A sweeping roller is built on an extruded ABS tube, and this piece closes its undriven end. Measure from the tube's end, outward positive.

The tube is 20 mm across with a 12 mm bore. Four keyways, 3.6 mm wide, reach a radius of 7.8 mm. Between them, four T-slots with their floors at a radius of 7.3 mm hold rubber blades and bristle strips, which must not slide out.

A 684 ball bearing (4 × 9 × 4 mm, inner ring 5.6 mm across) sits from 2.4 to 6.4 mm. Its fixed carrier starts at 2.4 mm too. The roller turns at 1,300 rpm, and the bearing takes up to 10 N across the axis. Hair and wet dust are normal. We build 60,000 rollers a year.

Three jobs meet here: hold the bearing, centre the tube and shut the slots.

The plug is moulded in ABS, like the tube, so one glue bonds both. Its body enters 7 mm with 0.06 mm of play at the mouth, and four keys fill the keyways. It is hollow inside, so the thick end doesn't sink.

A flange 22 mm across covers the whole tube end and traps the blades and bristles. It is 1.8 mm thick, which leaves 0.6 mm to the fixed carrier.

A small shoulder, 5.2 mm across, bridges that gap and touches only the bearing's inner ring. The journal is 4.04 mm, a light press in the 4 mm bore, with a tapered tip to start it. With 10 N acting 2 mm from the shoulder, its bending stress is about 3 MPa, so plastic serves and no steel pin is needed.

CAD program (build123d, mm):

```python
"""Idle plug."""

from build123d import *

DRAFT = 0.6
GLUE = 0.06  # play in a glued seat
DOG_ANGLES = (0, 90, 180, 270)
GEAR_LINE = 45
PLANES = {"Z": (Plane.XY, 1), "X": (Plane.YZ, 1), "Y": (Plane.XZ, -1)}


def outline(*points):
    """A closed polygon; a third number rounds that corner."""
    face = Face(Wire.make_polygon([p[:2] for p in points]))
    for x, y, r in (p for p in points if len(p) == 3):
        face = face.fillet_2d(r, [face.vertices().sort_by_distance((x, y, 0))[0]])
    return face if face.normal_at().Z > 0 else -face


def rect(x0, x1, y0, y1, r=0):
    return outline(*[(x, y, r) if r else (x, y) for x, y in ((x0, y0), (x1, y0), (x1, y1), (x0, y1))])


def disc(d, at=(0, 0)):
    return Face(Wire.make_circle(d / 2, Plane((*at, 0))))


def around(face, angles):
    return [face.rotate(Axis.Z, a) for a in angles]


def prisms(sketch, start, end, draft=DRAFT, way="Z"):
    """The sketch extruded along an axis, true to size at start and narrowing toward end."""
    plane, sign = PLANES[way]
    base, length, solids = plane.offset(sign * start), sign * (end - start), []
    for face in [f for s in (sketch if isinstance(sketch, list) else [sketch]) for f in s.faces()]:
        solid = Solid.extrude(base * face, base.z_dir * length)
        if draft:
            sides = [f for f in solid.faces() if abs(f.normal_at().dot(base.z_dir)) < 0.5]
            solid = solid.draft(sides, base if length > 0 else -base, draft)
        solids.append(solid)
    return solids


def pad(sketch, start, end, draft=DRAFT, way="Z"):
    add(prisms(sketch, start, end, draft, way))


def pocket(sketch, start, end, draft=DRAFT, way="Z"):
    add(prisms(sketch, start, end, draft, way), mode=Mode.SUBTRACT)


def turned(*profile, mode=Mode.ADD):
    with BuildSketch(Plane.XZ) as section:
        add(outline(*profile))
    revolve(section.sketch, Axis.Z, mode=mode)


CORE_BORE = 12
PLUG_DEPTH = 7
KEY_R, KEY_W, KEY_ANGLES = 7.8, 3.6, [GEAR_LINE + a for a in DOG_ANGLES]


def roller_plug():
    """z = 0 is the core's end."""
    turned((0, -PLUG_DEPTH), (CORE_BORE / 2 - 0.5, -PLUG_DEPTH), (CORE_BORE / 2 - 0.1, 0.5 - PLUG_DEPTH), ((CORE_BORE - GLUE) / 2, 0), (11, 0), (11, 1.8), (0, 1.8))
    pad(around(rect(0, KEY_R - 0.1, 0.1 - KEY_W / 2, KEY_W / 2 - 0.1), KEY_ANGLES), 0, 1 - PLUG_DEPTH)


with BuildPart() as plug:
    roller_plug()
    turned((0, 1.8), (2.6, 1.8), (2.6, 2.4), (2.02, 2.4), (2.02, 6), (1.7, 6.4), (0, 6.4))
    pocket(disc(8), -PLUG_DEPTH, 0)

result = plug.part
```
